- Upper half of a small greased gearbox in a robot vacuum cleaner; 200,000 a year.
- Datum: main shaft axis (x, y) and floor (z), mm.
- The lower half ends at z 29.5. It has bosses for 2.2 x 6.5 tapping screws, head 4.2, at (-21.5, -24), (-11, 15.5), (5, 15.5), (30.5, -4.2) and holes at (-20, -9), (14, 4) that taper from 2.13 at the top to 2.0 at the bottom.
- Main shaft: 2.5 across, 456 rpm; its gear's hub ends at z 28.2 and a pulley starts at z 31.4.
- Two 2 mm gear pins stand loose in the lower half and need their upper ends held: (-7.6, -8.5) to z 32.3 and (-8.9, -18.8) to z 37.5. The first one's gear ends at z 28.9. The second one's is 12.4 across and ends at z 31.95; the motor's pinion above it reaches z 37.1.
- Motor: along x at y -18.8, z 34, from x 4 to 29; 20.1 wide, 15.1 high. Its brushes, at the +x end, need air.
- A loose pulley, 12 across, with a bore of 4.64 at the foot and 4.55 at the top, turns at (-11, 0) from z 31.4 to 36.7 under about 1.2 N of belt pull.
- Room: below z 39.8 behind y -6, below z 46 ahead of it.

Shaft and pulley run directly in and on this piece, so I mould it in PA6, which wears well with grease, and save separate bushes. The bores then come from one tool and stay in line with each other.

A flat 1.5 mm flange meets the lower half, and two 1.95 pegs locate it before the screws go in. The main shaft's bore is 2.6, only 0.1 loose, because tilt there would upset the gears. The pin bores are 2.1, and both are closed at the top, so the pins cannot climb out.

Two raised rooms cover the motor and the tall gear. The motor's roof is 0.05 above its flat and keeps it down. It reaches z 43.1 and stays ahead of y -6. A vent, 3.4 by 16.4, opens just behind the motor's brush end.

The loose pulley turns on a post that is part of the cover and tapers with the pulley's bore, from 4.45 to 4.35. A screw in the post's end, with a washer 6 across under its head, keeps the pulley on. The washer must not be left out: the pulley would slip off over the 4.2 head.

CAD program (CadQuery, mm):

```python
"""Gearbox cover."""

import math
import cadquery as cq

THIN = 1.5  # inner housings
DRAFT = 1  # degrees
RIB_DRAFT = 0.6  # degrees, on ribs, bosses and bores
LEAD = 0.3  # lead-in chamfers
PILOT, SCREW_HOLE, BOSS = 1.75, 2.5, 4.8
JOURNAL = 2.5
CLOSE_PLAY = 0.1  # in the main shaft's bearing; with as much in the lower half's, the shaft tilts 0.55 degrees
PIN_BORE = 2.1  # the gears' pins are shut in between the gearbox's halves
MODULE = 0.5
PINION_T = 10
MIDDLE_T = 32
MAIN_T = 36
TAKE_OFF_T = 22
PINION_L = 4
MESH_IN = 0.1  # the pinions stand this much deeper in mesh, as the load pushes them out through the play of their bores
HUB_D = 4.4
SHAFT_HUB = 5.3
MIDDLE_ANGLE, CROWN_ANGLE = 228, 263  # lines of centres
SPLIT_Z = 29.5
MAIN_HUB_TOP = 28.2
PIN_Z = 22.3
MIDDLE_PIN = 10
MOTOR_D = 20.1
MOTOR_FLATS = 15.1
MOTOR_L = 25
MOTOR_SHAFT = 9
MOTOR_Z = 34
CASE_X0, CASE_X1, CASE_Y1 = -17, 11, 11  # the gear chamber
COVER_SCREWS = [(-21.5, -24), (-11, 15.5), (5, 15.5), (30.5, -4.2)]
COVER_PEGS = [(-20, -9), (14, 4)]
TAKE_OFF_Z = 31.4
TAKE_OFF_H = 5.3
POST_D = 4.4


def polar(radius, angle, about=(0, 0)):
    return (about[0] + radius * math.cos(math.radians(angle)), about[1] + radius * math.sin(math.radians(angle)))


def lean(height, angle=DRAFT):
    return abs(height) * math.tan(math.radians(angle))


MIDDLE_AT = polar(MODULE * (MAIN_T + PINION_T) / 2 - MESH_IN, MIDDLE_ANGLE)
CROWN_AT = polar(MODULE * (MIDDLE_T + PINION_T) / 2 - MESH_IN, CROWN_ANGLE, MIDDLE_AT)
TAKE_OFF_AT = (-MODULE * TAKE_OFF_T, 0)
MOTOR_X, MOTOR_Y = CROWN_AT[0] + PINION_L + MOTOR_SHAFT, CROWN_AT[1]
COVER_TOP = SPLIT_Z + THIN
AXIS = [(0, 0)]


def oblong(x0, x1, y0, y1, radius, grow=0, end_radius=None):
    """A rounded rectangle; end_radius is for the corners at x1, if they differ."""
    return (
        cq.Sketch()
        .push([((x0 + x1) / 2, (y0 + y1) / 2)])
        .rect(x1 - x0 + 2 * grow, y1 - y0 + 2 * grow)
        .reset()
        .vertices("<X")
        .fillet(radius + grow)
        .reset()
        .vertices(">X")
        .fillet((end_radius or radius) + grow)
        .reset()
    )


def prism(outline, root, tip, angle=DRAFT):
    """The outline at height root, drawn in by the draft on its way to height tip."""
    return cq.Workplane("XY", origin=(0, 0, root)).placeSketch(outline).extrude(tip - root, taper=angle)


def boss(spots, d, root, tip, angle=RIB_DRAFT):
    """Round posts, d across at the tip and wider toward the root."""
    posts = cq.Workplane("XY", origin=(0, 0, root)).pushPoints(spots)
    if not angle:
        return posts.circle(d / 2).extrude(tip - root)
    cone = cq.Solid.makeCone(
        d / 2 + lean(tip - root, angle),
        d / 2,
        abs(tip - root),
        cq.Vector(0, 0, 0),
        cq.Vector(0, 0, math.copysign(1, tip - root)),
    )
    return posts.eachpoint(lambda loc: cone.moved(loc), True)


def bore(spots, d, mouth, end, angle=0, lead=0):
    """Holes, d across at their end, with a lead-in at the mouth."""
    holes = boss(spots, d, mouth, end, angle)
    if lead:
        step = math.copysign(lead, end - mouth)
        holes = holes.add(boss(spots, d + 2 * lean(end - mouth - step, angle), mouth, mouth + step, 45))
    return holes


def pilots(spots, mouth, end, d=PILOT):
    """Cored holes for thread-forming screws, at their size halfway along the thread."""
    return bore(spots, d - 2 * lean(abs(end - mouth) - 3, RIB_DRAFT), mouth, end, RIB_DRAFT, LEAD)


half, back = MOTOR_D / 2 + 0.25, MOTOR_X + MOTOR_L


def chambers(grow=0):
    """The gear chamber and the motor chamber of the gearbox."""
    return [
        oblong(CASE_X0, CASE_X1, MOTOR_Y, CASE_Y1, 3.5, grow),
        oblong(CASE_X0, back + 4.4, MOTOR_Y - half, MOTOR_Y + half, 3.5, grow),
    ]


def case_flange():
    """The face on which the gearbox's halves meet, with lugs for screws and pegs."""
    gears, motor = chambers(THIN)
    flange = prism(gears, SPLIT_Z, COVER_TOP, 0).union(prism(motor, SPLIT_Z, COVER_TOP, 0))
    for (x, y), d in [(spot, BOSS + 0.4) for spot in COVER_SCREWS] + [(spot, 4.4) for spot in COVER_PEGS]:
        toward = 0 if x < CASE_X0 else 180 if 0 < y < CASE_Y1 else 270
        lug = (
            cq.Workplane("XY", origin=(x, y, SPLIT_Z))
            .transformed(rotate=(0, 0, toward))
            .circle(d / 2)
            .extrude(THIN)
            .moveTo(3.6 / 2, 0)
            .rect(3.6, d)
            .extrude(THIN)
        )
        flange = flange.union(lug)
    return flange


def motor_room(grow):
    return oblong(MOTOR_X - 0.3, back + 4.4, MOTOR_Y - half, MOTOR_Y + half, 1, grow, end_radius=3.5)


def crown_room(grow):
    return oblong(CROWN_AT[0] - 6.9, MOTOR_X + 6, MOTOR_Y - 6.9, MOTOR_Y + 6.9, 4, grow)


motor_roof, crown_roof = MOTOR_Z + MOTOR_FLATS / 2 + 0.05, MOTOR_Z + 3.8
vent = oblong(back + 0.3, back + 3.7, MOTOR_Y - 8.2, MOTOR_Y + 8.2, 1.2)

cover = (
    case_flange()
    .union(prism(motor_room(THIN), COVER_TOP, motor_roof + THIN, RIB_DRAFT))
    .union(prism(crown_room(THIN), COVER_TOP, crown_roof + THIN, RIB_DRAFT))
    .union(boss([MIDDLE_AT], 5.2, COVER_TOP, PIN_Z + MIDDLE_PIN + 1.3))
    .union(boss([TAKE_OFF_AT], POST_D + 1.6, COVER_TOP, TAKE_OFF_Z - 0.1))
    .union(boss(AXIS, SHAFT_HUB - 0.1, SPLIT_Z, MAIN_HUB_TOP + 0.3))  # the main shaft's upper bearing
    .union(boss([TAKE_OFF_AT], POST_D - 0.05, COVER_TOP, TAKE_OFF_Z + TAKE_OFF_H + 0.2, 0.5))
    .cut(prism(motor_room(0), SPLIT_Z, motor_roof, RIB_DRAFT))
    .cut(prism(crown_room(0), SPLIT_Z, crown_roof, RIB_DRAFT))
    .union(boss([CROWN_AT], HUB_D - 0.2, crown_roof, MOTOR_Z - 1.8))
    .union(boss([MIDDLE_AT], HUB_D, SPLIT_Z, SPLIT_Z - 0.4))  # thrust face for the middle gear
    .union(boss(COVER_PEGS, 1.95, SPLIT_Z, SPLIT_Z - 2, 0))
    .union(boss(COVER_PEGS, 1.35, SPLIT_Z - 2, SPLIT_Z - 2.3, 45))
    .cut(prism(vent, motor_roof + THIN, motor_roof))  # vent just behind the motor's brush end
    .cut(bore(AXIS, JOURNAL + CLOSE_PLAY, MAIN_HUB_TOP + 0.3, COVER_TOP, lead=0.2))
    .cut(bore([MIDDLE_AT], PIN_BORE, SPLIT_Z - 0.4, PIN_Z + MIDDLE_PIN + 0.3, lead=LEAD))
    .cut(bore([CROWN_AT], PIN_BORE, MOTOR_Z - 1.8, crown_roof, lead=LEAD))
    .cut(pilots([TAKE_OFF_AT], TAKE_OFF_Z + TAKE_OFF_H + 0.2, SPLIT_Z))
    .cut(bore(COVER_SCREWS, SCREW_HOLE + 0.2, COVER_TOP, SPLIT_Z))
)

result = cover
```
